Design the open box of a robot vacuum's dust bin, which the owner lifts out upward. It should hold at least 250 ml and show how full it is. x is from the centre line, y from the wheel axle to the rear, z from the floor.

The opening above it spans x = ±91.6 and y = 21.7 to 77. Dirt arrives from the front through a soft lip that presses on a face at y = 22, round an opening 56 mm wide from z = 27 to 43. The fan's duct seals on a face at y = 76. A docking station empties the bin through a 28 x 16 mm port at (0, 38), whose rubber top is at z = 21.

Inside goes a pleated filter, 112 x 38 x 10 mm, upright, with a 4 mm foam gasket behind it. Rubber flaps close inlet and port. A separate lid lies on top at z = 82 and hooks on at both ends, at y = 49. 60,000 a year.

To show its level the box is clear ABS, injection moulded with 2 mm walls. It fills the space: 176 mm wide, 54 mm deep and 61 mm high. Ahead of the filter that leaves about 172 x 37 x 59 mm, or some 0.35 litre.

The filter stands against the rear wall, where its window of 104 x 30 mm bears on the gasket all round. Rails at both ends guide it down from above. They hold it 3 mm from the wall, which squeezes the 4 mm gasket by a quarter. Three low ribs carry it at the height of its window.

Inlet and port are plain openings with flat walls round them, so the flaps can lie flush inside the front wall and under the floor. A small rib on each end wall stops 11 mm below the rim, and the lid's hooks catch under it. The core draws upward, and two slides form the inlet and the filter's window.

The part in CadQuery (millimetres):

```python
"""Dust bin."""

import cadquery as cq

THIN = 2
RIB_DRAFT = 0.6
THROAT = (56, 27, 43)  # width, bottom and top of the way from roller to bin
BIN, BIN_Z, BIN_PORT, FILTER = (88, 22, 76), (21, 82), (0, 38, 28, 16), (112, 38, 10, 53)
GASKET_T = 4
LID_HOOK = 11


def rounded(width, length, r):
    return cq.Sketch().rect(width, length).vertices().fillet(r)


def downward(x, y, z):
    """A workplane that faces down, for what narrows towards the floor."""
    return cq.Workplane(cq.Plane(origin=(x, y, z), xDir=(1, 0, 0), normal=(0, 0, -1)))


def bin_plan(inset=0):
    return rounded(2 * (BIN[0] - inset), BIN[2] - BIN[1] - 2 * inset, 6 - inset)


FILTER_Y, BIN_MIDDLE = BIN[2] - THIN - 0.75 * GASKET_T, sum(BIN[1:]) / 2

(low, high), rear, front = BIN_Z, BIN[2] - THIN, FILTER_Y - FILTER[2]

bin_ = downward(0, BIN_MIDDLE, high).placeSketch(bin_plan()).extrude(high - low, taper=RIB_DRAFT)

# the lid's hooks catch under these
for x in (BIN[0], -BIN[0]):
    bin_ = bin_.union(
        downward(x, BIN_MIDDLE, high).placeSketch(rounded(1.8, 10, 0.4)).extrude(LID_HOOK, taper=RIB_DRAFT)
    )

bin_ = bin_.cut(
    downward(0, BIN_MIDDLE, high).placeSketch(bin_plan(THIN)).extrude(high - low - THIN, taper=RIB_DRAFT)
)

# the filter slides down between these
floor = cq.Workplane("XY", origin=(0, 0, low + THIN))
guide_x = FILTER[0] / 2 + 1.4
guide_height = high - 6 - low - THIN
guide_y0, guide_y1 = front - 2.3, rear + 0.6
for x in (guide_x, -guide_x):
    bin_ = bin_.union(
        floor.center(x, (guide_y0 + guide_y1) / 2)
        .rect(2.4, guide_y1 - guide_y0)
        .extrude(guide_height, taper=RIB_DRAFT)
    )
    bin_ = bin_.union(
        floor.center(x * 0.96, front - 1.1).rect(6, 2.4).extrude(guide_height, taper=RIB_DRAFT)
    )

rib_height = FILTER[3] - FILTER[1] / 2 - low - THIN
for x in (-40, 0, 40):
    bin_ = bin_.union(
        floor.center(x, (front + rear + 0.2) / 2)
        .rect(1.6, rear + 0.2 - front)
        .extrude(rib_height, taper=RIB_DRAFT)
    )

throat = (
    cq.Workplane("XZ", origin=(0, BIN[1], (THROAT[1] + THROAT[2]) / 2))
    .placeSketch(rounded(THROAT[0], THROAT[2] - THROAT[1], 3))
    .extrude(-3)
)
filter_window = (
    cq.Workplane("XZ", origin=(0, rear - 0.6, FILTER[3]))
    .placeSketch(rounded(FILTER[0] - 8, FILTER[1] - 8, 3))
    .extrude(-(BIN[2] - rear + 0.6))
)
port = (
    cq.Workplane("XY", origin=(BIN_PORT[0], BIN_PORT[1], low))
    .placeSketch(rounded(BIN_PORT[2], BIN_PORT[3], 2))
    .extrude(THIN)
)

result = bin_.cut(throat).cut(filter_window).cut(port)
```
